Joining a gearhead's shaft to an output ring, this hub passes 3.5 N m both ways, 98 N hanging and 196 N sideways, and carries a rotary seal against a nitrogen chamber. Measured up from the ring, which has a 10 mm bore and, at radius 8.5, four M3 holes and a pin hole: a 24 mm seal lies at 3.2 to 10.2 mm, a 25 x 37 x 7 bearing at 11.5 to 18.5, a sensor vane with a 21.3 mm hole and two M2 screws on a 25.4 mm circle rests at 23.5, and a ceiling at 40. The 7.99 mm shaft ends at 24, with a flat 3.5 mm off its axis and an M3 thread in its end; side tools reach in only through a 9.6 mm window on the flat's side, in a wall at 24 to 31 mm radius. Yearly need: 1,000.

The seal wants a hard track and the shaft a grip without play. Stainless 420 can be hardened on the track and still resists corrosion. The piece is turned, and the 24 mm track and the 25 mm bearing seat are ground together. The bearing slides over the smaller track without scoring it.

The upper neck, 21 mm across, is a slit clamp. One saw cut opens it lengthwise and a cross slit frees the jaw. An M4 screw at 4.5 kN holds about 0.15 × 4.5 kN × 8 mm = 5.4 N m.

An M3 set screw on the flat only clocks the shaft. It is turned 14.5 degrees from the clamp screw, which sits 6.9 mm off the axis, so both point through the one window.

The hanging load goes through an M3 screw up the middle into the shaft's end. A gland under the shaft takes an O-ring that closes this hole to the chamber. The ring's threads are blind for the same reason.

The model, in build123d:

```python
"""Output hub."""

import math
from build123d import *

adapter_z = 23
case_z = 52.5
slip = 0.03
lead_in, edge = 0.4, 0.2  # chamfers
pitch = {2: 0.4, 3: 0.5, 4: 0.7, 5: 0.8}  # ISO metric coarse
clear = {2: 2.2, 3: 3.4, 4: 4.5}  # ISO 273 clearance holes
dowel_d = 2
dowel_in = 3


def polar(r, angle):
    return r * math.cos(math.radians(angle)), r * math.sin(math.radians(angle))


def circle_of(pcd, count, first=0):
    return [polar(pcd / 2, first + 360 * k / count) for k in range(count)]


def tap_drill_depth(size, depth):
    return depth + 1.5 * pitch[size] + 0.1


ring_h = 6.5
ring_bore = 10
ring_spots, ring_dowel = circle_of(17, 4, 45), [(8.5, 0)]
shaft_d = 8
shaft_l = 20
pilot_h = 2
shaft_z = case_z - pilot_h - shaft_l
hub_bearing = (25, 37, 7)
hub_seat_d, hub_bearing_d, hub_bearing_w = hub_bearing
hub_d, hub_step, hub_neck_d, hub_h, hub_pilot_h, hub_flange_d, hub_flange_t = 24, 23.5, 21, 39.5, 2.5, 30, 4.5
hub_shoulder, hub_shoulder_d, ground_seat_d = adapter_z + pilot_h - ring_h, 28, hub_seat_d + 0.004  # k5 in the bearing
hub_land_h = hub_shoulder - hub_bearing_w  # the seal's track, hardened and plunge-ground
hub_floor = shaft_z - ring_h
hub_screw_z = 26.1
hub_thread = 6.5
slit_w, slit_z, slit_saw_d, slit_saw_at = 0.8, 28.3, 25, (-14, 36)
pinch_y, pinch_z, pinch_seat, pinch_head_d = 6.9, 34.3, 4, 7.4
end_screw_seat = hub_floor - 6
end_screw_way_d = 6
screw_gland_d = 5.5
screw_gland_h = 0.8


def hub_section(stock=0.0):
    """stock: what the seal's track and the bearing's seat have on them before grinding."""
    land, seat, under = hub_d + stock, ground_seat_d + stock, hub_step - hub_flange_t
    return [(end_screw_way_d, -hub_pilot_h), (ring_bore - slip, -hub_pilot_h, lead_in), (ring_bore - slip, 0), (land, 0, 1 + stock / 2), (land, hub_land_h),
            (seat, hub_land_h + 0.8), (seat, hub_shoulder), (hub_shoulder_d, hub_shoulder), (hub_shoulder_d, under), (hub_flange_d, under, edge),
            (hub_flange_d, hub_step, edge), (hub_neck_d, hub_step), (hub_neck_d, hub_h, lead_in), (shaft_d, hub_h, lead_in), (shaft_d, hub_floor),
            (screw_gland_d, hub_floor), (screw_gland_d, hub_floor - screw_gland_h), (clear[3], hub_floor - screw_gland_h), (clear[3], end_screw_seat),
            (end_screw_way_d, end_screw_seat)]


vane_spots, vane_thread = circle_of(25.4, 2, 90), 2.9  # blind, above the bearing's shoulder
drum_d = 62
drum_bore = 48
clamp_turn = math.degrees(math.asin(4 * pinch_y / (drum_bore + drum_d)))  # from the flat, so that the clamp screw too points through the window
HIGH = (Align.CENTER, Align.CENTER, Align.MAX)


def corners(section):
    """A section as (radius, z) points, with its chamfers cut."""
    points = [Vector(c[0] / 2, c[1]) for c in section]
    out = []
    for k, corner in enumerate(section):
        size = corner[2] if len(corner) > 2 else 0
        neighbours = (points[k - 1], points[(k + 1) % len(points)])
        out += [points[k] + (p - points[k]).normalized() * size for p in neighbours] if size else [points[k]]
    return [(p.X, p.Y) for p in out]


def half_section(section):
    with BuildSketch(Plane.XZ) as sketch:
        Polygon(*corners(section), align=None)
    return sketch.sketch


def on_top(spots, z):
    return [Location((x, y, z)) for x, y in spots]


def beneath(spots, z):
    return [Location((x, y, z), (180, 0, 0)) for x, y in spots]


def radial(angle, r, z):
    """On the side of a round piece: z points outward, y upward."""
    return Plane((*polar(r, angle), z), (*polar(1, angle + 90), 0), (*polar(1, angle), 0)).location


def holes(places, d, depth):
    with Locations(*places):
        Cylinder(d / 2, depth, align=HIGH, mode=Mode.SUBTRACT)


def tapped(places, size, depth):
    holes(places, size, depth)
    holes(places, size - pitch[size], tap_drill_depth(size, depth))


with BuildPart() as part:
    revolve(half_section(hub_section()), Axis.Z)
    tapped(beneath(ring_spots, 0), 3, hub_thread)
    holes(beneath(ring_dowel, 0), dowel_d, dowel_in + 1)
    tapped(on_top(vane_spots, hub_step), 2, vane_thread)
    holes([radial(-clamp_turn, hub_neck_d / 2, hub_screw_z)], 3, hub_neck_d / 2)
    for d, to in ((pinch_head_d, pinch_seat), (clear[4], 0), (4, -hub_neck_d / 2)):
        holes([radial(0, hub_neck_d / 2, pinch_z) * Pos(-pinch_y, 0)], d, hub_neck_d / 2 - to)
    with Locations((-slit_w / 2, 0, slit_z)):
        Box(hub_neck_d, hub_flange_d, slit_w, align=(Align.MIN, Align.CENTER, Align.MIN), mode=Mode.SUBTRACT)  # frees the jaw
    with BuildSketch(Plane.YZ):
        with Locations(slit_saw_at):
            Circle(slit_saw_d / 2)
    extrude(amount=slit_w / 2, both=True, mode=Mode.SUBTRACT)

result = part.part
```
